Job: hold the left side of a 30 g drone camera and let it tilt 35 degrees by fingertip. Positions are from the tilt axis.

- The camera lies flat against the plate's inner face. Its M2 side screws are 8.7 mm below and 2.5 behind, and 16.45 below and 0.5 behind. Some cameras use only one. The screw heads are up to 4 mm wide and 1.3 mm high.
- The cage wall is 3.4 mm outside the camera's face. At zero tilt, 4.6 mm holes through it line up with the camera's side screws, which go in that way. An M2 screw enters it on the tilt axis, and a friction washer that works at 0.9 mm thick lies between.
- A groove in the wall, 7 mm behind the axis, takes a 2 mm stop pin.
- The floor is 28 mm below the axis and the deck 8 mm above.
- Flight acceleration reaches 57 m/s².
- Yearly need: 1,000.

Between camera and wall there are 3.4 mm. The washer takes 0.9, which leaves a 2.5 mm plate. It needs a thread and two kinds of sunk screw seat in that thickness, so it is 6061-T6, milled from both sides and anodised.

The tilt screw goes in from the camera's side. Its countersink keeps the head flush, so the camera still lies flat. The camera's own screws go in from the other side, into seats 4.2 mm wide and 1.3 mm deep. Their heads then swing past the wall without touching, and 1.2 mm of metal remains under each.

A threaded M2 hole 7 mm behind the axis holds the stop pin.

The outline is about 24 mm long and 27 mm high. Its top edge is 3.7 mm above the axis and its bottom edge 23.3 mm below, so it clears deck and floor through the whole swing. Edges have 0.5 mm chamfers for the fingers.

The part in CadQuery (millimetres):

```python
"""Left camera plate, lying flat: x runs backward, y up and z outward from the camera's face at z = 0. The tilt axis is at x = -122, y = 34."""

import cadquery as cq

M2 = 2
M2_CLEAR = 2.2
M2_SINK = 4.5
TILT_AXIS = (-122, 34)
STOP_RADIUS = 7
CAMERA_HOLES = [(-119.5, 25.3), (-121.5, 17.55)]  # M2 side screws of a 20 mm camera, or of a 19 mm one with its shims: one, or two 8 mm apart
CAMERA_SEAT = (4.2, 1.3)
CAMERA_PLATE_T = 2.5
CAMERA_CHAMFER = 0.5
CAMERA_PLATE = [(-134.5, 22.7), (-123.5, 10.7), (-115, 10.7), (-110, 25), (-113.5, 37.7), (-124.5, 37.7)]
CAMERA_PLATE_R = 2

STOP_PIN = (TILT_AXIS[0] + STOP_RADIUS, TILT_AXIS[1])

part = (
    cq.Workplane("XY")
    .polyline(CAMERA_PLATE)
    .close()
    .extrude(CAMERA_PLATE_T)
    .edges("|Z")
    .fillet(CAMERA_PLATE_R)
    .faces("|Z")
    .edges()
    .chamfer(CAMERA_CHAMFER)
)

part = (
    part.copyWorkplane(cq.Workplane("XY", origin=(0, 0, CAMERA_PLATE_T)))
    .pushPoints([STOP_PIN])
    .hole(M2)
    .pushPoints(CAMERA_HOLES)
    .cboreHole(M2_CLEAR, CAMERA_SEAT[0], CAMERA_SEAT[1])
)

# The tilt screw is sunk into the camera's face
camera_face = cq.Plane(origin=(*TILT_AXIS, 0), xDir=(1, 0, 0), normal=(0, 0, -1))
result = (
    part.copyWorkplane(cq.Workplane(camera_face))
    .pushPoints([(0, 0)])
    .cskHole(M2_CLEAR, M2_SINK, 90)
)
```
